- Holds an echo sounder off the side of an underwater vehicle, so that it looks straight down past the frame. 100 a year.
- The side plate's outer face and the sounder's flat pad are parallel, 37 mm apart. The pad is 30 mm wide and 25 high.
- Four M4 screws run from inside the plate, through the gap, into the pad: 16 mm apart across, 12 in height. Datum: the middle of that pattern.
- A guard's upper face lies 16 mm below the datum.
- The sounder weighs 0.24 kg, its middle 34 mm beyond the pad's face. Allow a knock of 100 N there.
- Fresh and sea water.

I want a solid distance piece that the screws can clamp and that can't corrode. HDPE does that and is nearly weightless in water. I cut the outline from 25 mm sheet and drill the holes in a jig.

The block is 37 mm long to fill the gap and 30 by 25 in section, the same as the pad, so it supports nearly the whole face. Its underside is 12.5 mm below the datum and clears the guard by 3.5.

A knock of 100 N acts 71 mm from the side plate: 7,100 N mm. On a section of 30 by 25, 3,125 mm³, that is 2.3 MPa, which HDPE takes easily. Four holes of 4.5 mm let the M4 screws pass and leave at least 4.2 mm of wall. The four upright edges are rounded 2 mm.

The model, in build123d:

```python
"""Sounder block."""

from build123d import *

CLEARANCE = {2: 2.4, 3: 3.4, 4: 4.5, 5: 5.5, 6: 6.6}
SIDE_X = 169
SOUNDER_X = 240
SOUNDER_D = 66
SOUNDER_HOLES = (16, 12)
BLOCK_W = 30
BLOCK_T = 25
BLOCK_L = SOUNDER_X - SOUNDER_D / 2 - 1 - SIDE_X
DOWN = (Align.CENTER, Align.CENTER, Align.MAX)
BOTH = (-1, 1)


def at(point, z=(0, 0, 1), x=None):
    """A place with its z axis, and if need be its x axis."""
    return Location(Plane(origin=point, z_dir=z, x_dir=x))


def corners(w, h, x=0, y=0):
    return [(x + i * w / 2, y + j * h / 2) for i in BOTH for j in BOTH]


def drill(places, d, depth):
    with Locations(*places):
        Cylinder(d / 2, depth, align=DOWN, mode=Mode.SUBTRACT)


BLOCK_HOLES = [at((BLOCK_L, y, z), (1, 0, 0)) for y, z in corners(*SOUNDER_HOLES)]

with BuildPart() as block:
    with BuildSketch():
        RectangleRounded(BLOCK_L, BLOCK_W, 2, align=(Align.MIN, Align.CENTER))
    extrude(amount=BLOCK_T / 2, both=True)
    drill(BLOCK_HOLES, CLEARANCE[4], BLOCK_L)

result = block.part
```
